Rear half of a toy robot's right shoulder pod. The pod swings on the torso, and the arm lifts in it. Datum: where the arm's lift axis crosses the pod's seam. "In" runs toward the torso along the swing axis, "back" along the lift axis (mm).
- Torso: a face 14.4 in, then an 11.3 bore; from 16.2 to 18.2 in the bore is 13.4, for a rubber ring of 1.5 cord. The pod must be trapped behind it. There, as far as 20.5 in, a swing stop for the front half stands 7.8 from the swing axis.
- Arm: a disc, radius 8.5, reaching 4.5 back. Its neck, 8.8 thick and 14.4 wide with round edges, swings from -2° to 80°.
- Front half: a 4.6 post on the lift axis, tip 6.7 back, takes a 2.3 × 8 tapping screw with a 4.4 head from behind; a 1.8 dowel, tip 2 back, stands 9.5 in and 7.5 up.
- A rubber ring, 4.5 bore and 1.5 cord, on the post must be squeezed to 1.2 against the disc.

Load: 20 N at the fist, 83 from the lift axis. 100,000 a year.

Closing the pod should make both joints at once, without extra pins. This half therefore brings half of an 11 mm peg with a 15 × 2 mm flange, which the torso traps. The peg is bored to 7.6 mm, so its wall stays near the 1.5 mm of the rest.

On the lift axis a boss of 8 mm presses the rubber ring. Its face is 5.7 mm back: 4.5 for the disc and 1.2 for the ring, a squeeze of a fifth. A socket in it centres the post, and behind a 1.5 mm floor sits the screw head.

The arm's neck moves in a slot with 0.25 mm beside it. The slot's ends are rounded like the neck and are the stops. 20 N × 83 mm is 1.7 N m, about 150 N at 11 mm from the axis, shared with the front half. The pod is blue ABS, injection moulded and pulled straight off the seam.

CAD program (build123d, mm):

```python
"""Right pod rear. The origin is the brief's datum; X runs out, away from the torso, Y up and Z back."""

import math
from bisect import bisect
from functools import cache
from itertools import accumulate
from build123d import *

ARC = "arc"


def turned(points, degrees, about=(0, 0), to=None):
    """The points turned about one point, and that point moved to another."""
    c, s, (x0, y0), (x1, y1) = math.cos(math.radians(degrees)), math.sin(math.radians(degrees)), about, to or about
    return [(x1 + (x - x0) * c - (y - y0) * s, y1 + (x - x0) * s + (y - y0) * c, *rest) for x, y, *rest in points]


def rectangle(x0, y0, x1, y1, radius=0):
    return [(x, y, radius) for x, y in ((x0, y0), (x1, y0), (x1, y1), (x0, y1))]


WALL = 1.5
DRAFT = 1.2
PLAY = 0.2
PILOT_D, CLEAR_D, COUNTERBORE_D, PILOT_MOST = 1.8, 2.6, 4.7, 20
POST_D, SHOULDER_D, WELL_D, SPIGOT, WELL_FLOOR = 4.6, 6.6, 7.0, 1.0, 1.5
DOWEL_D, DOWEL_BOSS_D = 1.8, 4.0
RING_SEAT = 1.2
PIVOT_WELL_D = 8
LIFT = (-2, 80)
POD = ((-16, -10.7, 12.2, 11.4, 3), (-13, -11.5, 13.2, 12.6, 3), (-8, -12.1, 14, 14, 3), (-2, -12.3, 14.4, 14.8, 3), (4, -11.2, 14, 14.6, 3.1), (8, -8.8, 12.6, 13.4, 3.1), (10.6, -5, 10, 10.8, 3), (11.8, -1.5, 7, 7, 2.7), (12.3, 0.6, 4.8, 2.6, 2.4))
POD_FACE, POD_RIM_H = -14.3, 0.55
POD_RIM = [(-13, 18), (-13, -8, 3), (8, -8, 8), (8, 18), (4.6, 18), (4.6, -4.6, 5), (-9.4, -4.6, 5), (-9.4, 18)]
POD_DOWEL = (-9.5, 7.5)
POD_PEG_D, POD_BORE, POD_FLANGE_D, POD_FLANGE, POD_FLANGE_T, POD_LUG_R = 11, 7.6, 15, -18.5, 2, 10.4
DISC_T = 9
ARM_NECK_W = 14.4
ARM_NECK_T = 8.8


def shifted(points, by, closed=True):
    """The points moved to the right of their way, square to it; corners are mitred."""
    spots, count = [Vector(*p[:2]) for p in points], len(points)

    def way(k, step):
        a, b = spots[k], spots[(k + step) % count]
        ahead = (b - a).normalized()
        if points[k][2:] == (ARC,):
            c = spots[(k - step) % count]
        elif points[(k + step) % count][2:] == (ARC,):
            c = spots[(k + 2 * step) % count]
        else:
            return ahead * step
        tangent = ((b - a) / (b - a).length ** 2 - (c - a) / (c - a).length ** 2).normalized()
        return tangent * step

    out = []
    for k, point in enumerate(points):
        before = way(k, -1 if closed or k else 1)
        after = way(k, 1 if closed or k < count - 1 else -1)
        mitre = (before + after) * (by / (1 + before.dot(after)))
        extra = point[2:]
        if extra and extra != (ARC,) and extra[0]:
            extra = (max(extra[0] + math.copysign(1, before.cross(after).Z) * by, 0.1),)
        out.append((point[0] + mitre.Y, point[1] - mitre.X, *extra))
    return out


def grown(points, by):
    area = sum(a[0] * b[1] - b[0] * a[1] for a, b in zip(points, [*points[1:], points[0]]))
    return shifted(points if area > 0 else points[::-1], by)


def outline(points, z=0.0):
    spots, count, chain = [Vector(*p[:2], z) for p in points], len(points), []
    for k, (point, spot) in enumerate(zip(points, spots)):
        if len(point) == 2 or point[2] in (ARC, 0):
            chain.append((spot, point[2:] == (ARC,)))
            continue
        back, on = (spots[k - 1] - spot).normalized(), (spots[(k + 1) % count] - spot).normalized()
        half = math.acos(back.dot(on)) / 2
        reach, sag = point[2] / math.tan(half), point[2] / math.sin(half) - point[2]
        chain += [(spot + back * reach, False), (spot + (back + on).normalized() * sag, True), (spot + on * reach, False)]
    edges = []
    for k, (spot, midway) in enumerate(chain):
        (following, bent), (last, _) = chain[(k + 1) % len(chain)], chain[(k + 2) % len(chain)]
        if not midway:
            edges.append(Edge.make_three_point_arc(spot, following, last) if bent else Edge.make_line(spot, following))
    return Wire(edges)


def prism(points, z0=-2.0, z1=40.0, draft=DRAFT, true_at=0.0, bevel=0.0):
    """An outline drawn out from z0 to z1. It has its sizes at z = true_at, narrows with Z by the draft, and may end in a bevel."""
    slope = math.tan(math.radians(draft))
    if not draft:
        return Solid.extrude(Face(outline(grown(points, 0), z0)), (0, 0, z1 - z0))
    levels = [(z0, 0), (z1 - bevel, 0), (z1 - 0.3 * bevel, 0.3 * bevel), (z1, bevel)] if bevel else [(z0, 0), (z1, 0)]
    return Solid.make_loft([outline(grown(points, (true_at - z) * slope - less), z) for z, less in levels], ruled=True)


def round_bar(at, d, z0, z1, draft=0.0):
    """A pin of diameter d at z0, which widens toward z1 by the draft."""
    plane, length = Plane((*at, z0), z_dir=(0, 0, z1 - z0)), abs(z1 - z0)
    return Solid.make_cone(d / 2, d / 2 + length * math.tan(math.radians(draft)), length, plane) if draft else Solid.make_cylinder(d / 2, length, plane)


def lathe(profile, axis=Axis.Z):
    """A turned form from (radius, place) points along an axis."""
    side = Vector(0, 0, -1) if abs(axis.direction.Z) < 0.5 else Vector(1, 0, 0)
    plane = Plane(axis.position, x_dir=side, z_dir=side.cross(axis.direction))
    return Solid.revolve(plane * Face(outline(profile)), 360, axis)


def evenly(rows, count):
    """Rows at even steps, on curves that pass through the given ones without overshoot."""
    steps = [math.hypot(b[0] - a[0], max(abs(v - u) for u, v in zip(a[1:4], b[1:4]))) for a, b in zip(rows, rows[1:])]
    rates = [[(v - u) / h for u, v in zip(a, b)] for a, b, h in zip(rows, rows[1:], steps)]
    slopes = [rates[0], *([2 * p * q / (p + q) if p * q > 0 else 0 for p, q in zip(a, b)] for a, b in zip(rates, rates[1:])), rates[-1]]
    marks, out = [0, *accumulate(steps)], []
    for i in range(count):
        k = min(bisect(marks, s := marks[-1] * i / (count - 1)), len(steps)) - 1
        t, h = (s - marks[k]) / steps[k], steps[k]
        out.append([(1 + 2 * t) * (1 - t) ** 2 * a + t * (1 - t) ** 2 * h * p + t * t * (3 - 2 * t) * b + t * t * (t - 1) * h * q for a, b, p, q in zip(rows[k], rows[k + 1], slopes[k], slopes[k + 1])])
    return out


def arch(place, x0, x1, depth, fullness, lean, along, sink=0.3, spans=14):
    """One section: an arch over the seam, whose legs lean in by the draft."""
    turns = [k * math.pi / 200 for k in range(201)]
    powers = [2 / fullness[-1 if t < math.pi / 2 else 0] for t in turns]
    fine = [(math.copysign(abs(math.cos(t)) ** p, math.cos(t)), math.sin(t) ** p if 0 < k < 200 else 0) for k, (t, p) in enumerate(zip(turns, powers))]
    run = [0, *accumulate(math.dist(a, b) for a, b in zip(fine, fine[1:]))]
    marks = [(min(bisect(run, s := run[-1] * k / spans), 200) - 1, s) for k in range(spans + 1)]
    unit = [[a + (b - a) * (s - run[i]) / (run[i + 1] - run[i]) for a, b in zip(fine[i], fine[i + 1])] for i, s in marks]
    half, high = (x1 - x0) / 2, depth + sink
    lean = min(lean * high, 0.5 * half)
    space = lambda across, at, z: Vector(across, at, z) if along == "Y" else Vector(at, across, z)
    points = [space(x0 + half + (half - lean * v) * u, place, high * v - sink) for u, v in unit]
    legs = [space(-lean, 0, way * high) * (run[-1] / spans) for way in (1, -1)]
    return Edge.make_spline(points, legs, parameters=list(range(spans + 1)), scale=False)


@cache
def form(rows, inset=0.0, along="Y", count=22):
    """A sculpted half body through its rows, less a layer of that thickness."""
    rows, arches = evenly(rows, count), []
    for k, (place, x0, x1, depth, *fullness) in enumerate(rows):
        a, b = rows[max(k - 1, 0)], rows[min(k + 1, count - 1)]
        rates = [way * (b[i] - a[i]) / (b[0] - a[0]) for i, way in ((1, -1), (2, 1), (3, 1))]
        steepest = max(rates, key=abs)
        slide = inset * steepest / math.hypot(1, steepest)
        less = [inset * math.hypot(1, rate) - rate * slide for rate in rates]
        lean = math.tan(math.radians(DRAFT)) * min(math.hypot(1, max(map(abs, rates[:2]))), 6)
        arches.append(arch(place + slide, x0 + less[0], x1 - less[1], depth - less[2], fullness, lean, along))
    top = Shell.make_loft([Wire([edge]) for edge in arches]).faces()[0]
    ends = [edge for edge in top.edges() if (edge @ 0.5).Z > 0]
    chords = [Edge.make_line(edge @ 0, edge @ 1) for edge in ends]
    base = Face(Wire([*chords, *(edge for edge in top.edges() if (edge @ 0.5).Z < 0)]))
    return Solid(Shell([top, base, *(Face(Wire([edge, chord])) for edge, chord in zip(ends, chords))])).fix()


def trimmed(body, points, by=0.0):
    """What lies of a form inside a side outline, less a layer of that thickness."""
    return body.intersect(prism(grown(points, -by))).solids()[0]


def close_seam(at=0.0):
    """The core's face, on which the rim of the shell is formed."""
    add(Solid.make_box(200, 460, 20, Plane((-100, -140, at - 20))))


def spigots(places, reach=SPIGOT, d=POST_D):
    """Stock in the skin for posts that reach across the seam."""
    add([round_bar(at, d + 1, -reach - 1, -0.1) for at in places])


def posts(places, tip=-SPIGOT, d=POST_D, shoulder=None):
    """Screw posts, cored from the tip, with a lead-in; a pivot post has a shoulder behind its journal."""
    top, bore = tip + 40, PILOT_D / 2
    flank = [(d / 2 + 0.42, top)] if shoulder is None else [(d / 2 + (shoulder - tip) / 100, shoulder), (SHOULDER_D / 2, shoulder), (SHOULDER_D / 2 + 0.42, top)]
    profile = [(bore + 0.2, tip), (d / 2 - 0.3, tip), (d / 2, tip + 0.3), *flank, (0, top), (0, tip + PILOT_MOST), (bore - 0.16, tip + PILOT_MOST), (bore + 0.03, tip + 0.3)]
    add([Pos(*at) * lathe(profile) for at in places], mode=Mode.SUBTRACT)


def wells(places, foot=0.0, d=WELL_D):
    """Bosses round the screws' counterbores, each with a socket for the tip of the post."""
    socket, outer = (POST_D + PLAY) / 2, d / 2
    profile = [(socket, foot), (outer, foot), (outer + 0.45, foot + 40), (0, foot + 40), (0, foot + SPIGOT), (socket, foot + SPIGOT)]
    add([Pos(*at) * lathe(profile) for at in places], mode=Mode.SUBTRACT)


def counterbores(places, foot=0.0):
    seat = foot + SPIGOT + WELL_FLOOR
    profile = [(0, foot + 0.5), (CLEAR_D / 2, foot + 0.5), (CLEAR_D / 2, seat), (COUNTERBORE_D / 2, seat), (COUNTERBORE_D / 2 + 0.42, seat + 40), (0, seat + 40)]
    add([Pos(*at) * lathe(profile) for at in places], mode=Mode.SUBTRACT)


def dowels(places):
    """Pins that clock one half on the other."""
    profile = [(0, -2), (DOWEL_D / 2 - 0.3, -2), (DOWEL_D / 2, -1.6), (DOWEL_D / 2, 0), (1.4, 0), (1.85, 40), (0, 40)]
    add([Pos(*at) * lathe(profile) for at in places], mode=Mode.SUBTRACT)


def sockets(places, d=DOWEL_D + PLAY, foot=0.0, deep=6.0, outer=DOWEL_BOSS_D):
    profile = [(d / 2, foot), (outer / 2, foot), (outer / 2 + 0.42, foot + 40), (0, foot + 40), (0, foot + deep), (d / 2 - deep / 100, foot + deep)]
    add([Pos(*at) * lathe(profile) for at in places], mode=Mode.SUBTRACT)


@cache
def shell(design):
    skin, room = design()
    with BuildPart() as piece:
        add(skin)
        add(room, mode=Mode.SUBTRACT)
    return piece.part


def pod(front):
    """A shoulder pod: a flanged peg for the torso, and a slot in which the upper arm lifts. One quadrant of the flange is wider: the swing's stop."""
    r, half, flange_end = POD_PEG_D / 2, ARM_NECK_T / 2 + 0.3, POD_FLANGE - POD_FLANGE_T
    side, edge = rectangle(POD_FACE, -20, 20, 20), ARM_NECK_W / 2 - half
    flange_r, ring_face = POD_LUG_R if front else POD_FLANGE_D / 2, DISC_T / 2 + RING_SEAT
    ends = [turned([(way * edge, 0), (way * edge, -22)], angle) for way, angle in zip((-1, 1), LIFT)]
    with BuildPart() as skin:
        add(trimmed(form(POD, along="X"), side))
        add(form(POD, -POD_RIM_H, "X").intersect(prism(POD_RIM, draft=4, true_at=11)).solids())
        add(lathe([(0, flange_end), (flange_r, flange_end + 0.15), (flange_r, POD_FLANGE - 0.08), (r, POD_FLANGE), (r, POD_FACE + 1), (0, POD_FACE + 1)], Axis.X))
        if front:
            add(prism(rectangle(flange_end - 1, 0, POD_FLANGE + 1, 12), -12, 12, -DRAFT).cut(Solid.make_cylinder(POD_FLANGE_D / 2, 10, Plane.YZ.offset(flange_end - 3))), mode=Mode.SUBTRACT)
            spigots([(0, 0)], ring_face + SPIGOT)
            spigots([POD_DOWEL], 2, DOWEL_D)
        else:
            counterbores([(0, 0)], ring_face)
    with BuildPart() as room:
        add(trimmed(form(POD, WALL, "X"), side, WALL))
        add(prism([*ends[0], (22, -22), *ends[1][::-1]], -2, half - 0.05, 0))
        add([Solid.make_cylinder(half, 22, Plane((*a, 0), z_dir=Vector(*b) - Vector(*a))) for a, b in ends])
        add(lathe([(0, flange_end - 2), (POD_BORE / 2, flange_end - 1), (POD_BORE / 2, flange_end + 8.5), (0, flange_end + 8.5)], Axis.X))
        close_seam()
        if front:
            posts([(0, 0)], -ring_face - SPIGOT, shoulder=DISC_T / 2)
            dowels([POD_DOWEL])
        else:
            wells([(0, 0)], ring_face, PIVOT_WELL_D)
            sockets([POD_DOWEL], deep=8)
    return skin.part, room.part


def pod_rear():
    return pod(False)


result = shell(pod_rear)
```
